A toy drone's camera hangs under the nose in a fork made of two halves, left and right. Yours is the left one, 100,000 a year.

Datum: the camera's tilt axis at mid-width; x to the right, y aft, z up. Left and right are as seen from in front of the nose, so your half lies at negative x; its x figures are given here without the sign. The halves meet at x = 0. The camera's left hub has an 8.2 mm bore and ends at x = 18.5. The camera tilts 90° and sweeps a 16 mm radius above and behind the axis up to x = 10, narrowing to 12 mm at x = 15.6. Its leads, 1 mm thick at most, leave along the axis and must turn aft out of sight. A 16.4 mm cap covers the outside at x = 23.2.

Above, the drone's belly passes z = 49 at y = 1 and falls 28° towards the tail. Two tabs, 2 mm thick and centred on x = 0, hang from it with 1.9 mm holes at (y, z) = (-5.2, 41.5) and (7.2, 41).

Camera load: 1.3 N in a hard landing.

The load is small, but the half has to hide leads and keep the camera on its pivot. I make it a hollow shell of injection-moulded ABS, 0.9 mm thick and open towards the other half, so the leads are laid in before closing.

From the belly a round post comes down, steps aft behind the sweep, and ends in a beam and a drum beside the camera. The beam's inner face lies about 19 mm behind the axis, against the 16 mm sweep, and slants forward only beyond x = 10.6, where the sweep narrows.

An 8 mm spigot on the drum carries the hub. It is hollow, 5.8 mm inside, and a 2.8 mm slot in its rear side lets the leads turn aft.

Four screws enter from the left in deep counterbores. Two clamp the belly's tabs and one sits in the knee. The last is only 8.5 mm above the axis, just over the beam, because the drums could otherwise spread and drop the camera.

CAD program (build123d, mm):

```python
"""Yoke left. Origin: on the tilt axis at mid-width. It is built at positive x, as a right half, and mirrored to negative x at the end."""

import math
from build123d import *

WALL, THIN, THICK = 1.0, 0.9, 1.1
DRAFT = 0.6
CORNER_R = 0.5
SCREW_SIZES = {1.7: dict(pilot=1.3, clear=1.9, head=3.6, boss=3.6), 1.4: dict(pilot=1.1, clear=1.6, head=3.0, boss=3.2)}
FLANGE = 1.2  # under a screw's head
SLOPE = 28
BELLY_Z = 76.5  # under the middle of the frame
CAMERA = Vector(0, -49, 53)
BODY_HALF = 15.6
SPIGOT_R = 4
SPIGOT_BORE = 2.9
DRUM_R, DRUM_X, CAP_R, CAP_X = 9.9, (18.8, 24.2), 8.2, (23.2, 25.2)
POST_Y, POST_R, COLLAR_R, COLLAR_Z = 1, 10.7, 12.2, (32.5, 38)
GIMBAL_ARM = [(-5, 31), (-5, 26), (-2, 23.5), (13, 23.5), (19.5, 17), (19.5, -6), (27, -6), (27, 20), (16, 31)]  # y, z
GIMBAL_HALF, BEAM_HALF, BEAM_DRAFT = 7.7, 5, 1
BEAM_PLAN = [(0, 19.5), (10.6, 18.8), (DRUM_X[0], 10), (DRUM_X[0], 6), (23, 6), (23, 10.5), (11.5, 25.5), (0, 26)]
YOKE_SCREWS = [(-5.2, 41.5), (7.2, 41), (21.8, 21.3), (22.3, 8.5)]  # y, z; the last, just over the beam, keeps the drums from spreading
TAB_T = 2


def sin(degrees):
    return math.sin(math.radians(degrees))


def cos(degrees):
    return math.cos(math.radians(degrees))


def tan(degrees):
    return math.tan(math.radians(degrees))


UP = Vector(0, 0, 1)
RIGHT, AFT = Vector(1, 0, 0), Vector(0, 1, 0)
BELLY = Plane((0, 0, BELLY_Z), x_dir=RIGHT, z_dir=(0, sin(SLOPE), cos(SLOPE)))


def pin(at, way, d, length, draft=0.0):
    """A peg or core pin, d across at its foot, that narrows by the draft."""
    plane = Plane(Vector(at), z_dir=way)
    return Solid.make_cone(d / 2, d / 2 - length * tan(draft), length, plane) if draft else Solid.make_cylinder(d / 2, length, plane)


def boss(at, way, length, size, name="boss"):
    """A screw's boss or counterbore, growing from its working face."""
    return pin(at, way, SCREW_SIZES[size][name], length, -DRAFT)


def bore(at, way, length, size, name, draft=0.0):
    return pin(at, way, SCREW_SIZES[size][name] + length * tan(draft), length, draft)


def rib(xs, ys, root, tip, plane=Plane.XY, draft=DRAFT):
    """A drafted block with the given sizes at its root."""
    ends = [Wire.make_polygon([(xs[0] + k, ys[0] + k, z), (xs[1] - k, ys[0] + k, z), (xs[1] - k, ys[1] - k, z), (xs[0] + k, ys[1] - k, z)])
            for z, k in ((root, 0), (tip, abs(tip - root) * tan(draft)))]
    return plane * Solid.make_loft(ends, ruled=True)


def prism(plane, outline, start, end):
    return plane * Solid.extrude(Face(Wire.make_polygon([(a, b, start) for a, b in outline])), (0, 0, end - start))


def turned(profile, plane=Plane.XY):
    """A profile of (radius, height) turned about the plane's normal."""
    return plane * Solid.revolve(Face(Wire.make_polygon([(r, 0, h) for r, h in profile])), 360, Axis.Z)


def creased(body, edge):
    normals = [f.normal_at(edge @ 0.5) for f in body.faces() if edge in f.edges()]
    return normals[0].get_angle(normals[-1]) > 5


def rounded(room, where=lambda edge: True, radius=CORNER_R):
    """A room whose creases are rounded, so that the walls round it meet in a radius."""
    with BuildPart() as body:
        add(room)
        fillet([e for e in body.edges() if where(e) and creased(body.part, e)], radius)
    return body.part


def yoke_hull(inset=0.0, radius=0.0):
    """Post, gimbal arm, beam and drum of the right half; with an inset, the room in them, which is open towards the camera. The radius rounds its corners."""
    (low, high), wall = COLLAR_Z, inset * THICK / THIN  # the collar is hollow too
    post = turned([(0, low - 3.6 + inset), (8.6 - inset / 2, low - 3.2 + inset), (POST_R + 0.2 - inset, low - 0.3 + wall), (COLLAR_R - wall, low + wall), (COLLAR_R - wall, high - 0.3 - wall),
                   (POST_R - inset, high - wall), (POST_R - inset, 70), (0, 70)], Plane.XY.shift_origin((0, POST_Y, 0)))
    with BuildPart() as body:
        with BuildSketch(Plane.YZ):
            Polygon(*GIMBAL_ARM, align=None)
            if inset:
                offset(amount=-inset, kind=Kind.INTERSECTION)
        extrude(amount=GIMBAL_HALF - inset, taper=1.5, dir=RIGHT)
        if radius:
            fillet([e for e in body.edges() if (e @ 0.5).X > 1], radius)
        with BuildPart(mode=Mode.PRIVATE) as beam:
            outer = [(x - inset * k, y - inset * m) for (x, y), (k, m) in zip(BEAM_PLAN[4:], ((1, 0), (1, 0.35), (0.5, 1), (0, 1)))]
            add(prism(Plane.XY, ([(0, 6)] if inset else BEAM_PLAN[:4]) + outer, -9, 9))
            add(rib((0, 40), (inset - BEAM_HALF, BEAM_HALF - inset), 0, 30, Plane.YZ, BEAM_DRAFT), mode=Mode.INTERSECT)
            if radius:
                fillet([e for e in beam.edges() if (e @ 0.5).X > 1 and (e @ 0.5).Y > BEAM_PLAN[4][1] + 0.5], radius)
        drum = pin(RIGHT * (DRUM_X[0] - inset), RIGHT, 2 * (DRUM_R - inset), (CAP_X[0] if inset else DRUM_X[1]) - DRUM_X[0], 2)
        if radius:
            post = rounded(post, lambda e: e.geom_type == GeomType.CIRCLE and e.radius > POST_R, radius)
            drum = rounded(drum, lambda e: (e @ 0.5).X > DRUM_X[0], radius)
        add([post, beam.part, drum])
        if inset:
            add(rib((GIMBAL_ARM[0][0] + inset, 12), (26, 31), 0, GIMBAL_HALF - inset - 0.1, Plane.YZ, 1.5) & pin((0, POST_Y, 20), UP, 16.3, 20))  # from the post into the arm
        split(bisect_by=Plane.YZ)
    return body.part


def drum_dimple(length=3.0):
    return pin((21.6, -7.3, 5.6), -AFT, 1.8, length)


def yoke_half():
    with BuildPart() as half:
        add(yoke_hull())
        add(yoke_hull(THIN, CORNER_R), mode=Mode.SUBTRACT)
        split(bisect_by=Plane(BELLY.origin - CAMERA, z_dir=BELLY.z_dir + RIGHT * tan(DRAFT)), keep=Keep.BOTTOM)
        add([pin(RIGHT * CAP_X[0], RIGHT, 2 * CAP_R + 0.1, 3), drum_dimple()], mode=Mode.SUBTRACT)
        add([pin(RIGHT * (BODY_HALF - 1.5), RIGHT, 2 * SPIGOT_R - 0.05, CAP_X[0] - BODY_HALF + 1, -DRAFT), pin(RIGHT * DRUM_X[0], RIGHT, 2 * SPIGOT_R + 1.4, CAP_X[0] - DRUM_X[0] - 0.5, -DRAFT)])
        chamfer(half.edges().filter_by(GeomType.CIRCLE).filter_by(lambda e: abs(e.radius - SPIGOT_R + 0.025) < 0.001), 0.3)
    return half.part


def yoke_bosses(d):
    """Their faces lie on the belly cover's tabs, and the lower two on the other half."""
    faces = [Vector(TAB_T / 2 if k < 2 else 0, y, z) for k, (y, z) in enumerate(YOKE_SCREWS)]
    return faces, [pin(face, RIGHT, d, 12, -1) & yoke_hull(WALL / 2) for face in faces]


faces, bosses = yoke_bosses(5.2)
with BuildPart() as yoke:
    add([yoke_half(), *bosses])
    add([cut for face in faces for cut in (bore(face, RIGHT, 2, 1.7, "clear"), boss(face + RIGHT * FLANGE, RIGHT, 14, 1.7, "head"))], mode=Mode.SUBTRACT)
    add(pin(RIGHT * CAP_X[0], -RIGHT, 2 * SPIGOT_BORE, 12, DRAFT), mode=Mode.SUBTRACT)
    add(rib((0, 6.5), (-1.4, 1.4), 12, CAP_X[1], Plane.YZ), mode=Mode.SUBTRACT)  # the cable leaves the spigot here
    mirror(about=Plane.YZ, mode=Mode.REPLACE)

result = yoke.part
```
